Inside a linear module's drive housing, a 6001 ball bearing (28 mm outside, 12 mm bore) lies 2.5 mm below the face of its 28.01 mm bore, and a flat plate is then screwed over that face. Something must fill the gap and keep the bearing's outer ring from wandering out, without loading it against a second bearing that rests on a shoulder further in. A spacer 16.5 mm in diameter turns with the shaft through the middle. Side forces are slight; 1,000 are needed a year.

If the filler were even a little thicker than the gap, tightening the plate would squeeze the two bearings against each other. I make the ring 2.3 mm thick, so 0.2 mm of end float remains. The cost is that the shaft can shift by that much along its axis, which a belt drive tolerates.

The outside diameter is 27.9 mm, loose enough to drop into the bore by hand. The inside is 24.5 mm. That leaves a 1.7 mm wide land on the bearing's outer ring and keeps clear of the turning spacer by 4 mm all round.

With so little force, aluminium will do. The ring is turned, bored and parted off bar.

The part in CadQuery (millimetres):

```python
"""Bearing ring."""

import cadquery as cq

BLOCK_W = 42
BIG_BEARING = (12, 28, 8)  # 6001-2RS
SEAT_Y = 18.5
RELIEF_D = 24.5
END_FLOAT = 0.2  # keeps the plate from loading the bearings against each other
RING_D, RING_T = BIG_BEARING[1] - 0.1, BLOCK_W / 2 - SEAT_Y - END_FLOAT
outer = RING_D
inner = RELIEF_D
thick = RING_T

result = cq.Workplane("XY").circle(outer / 2).circle(inner / 2).extrude(thick)
```
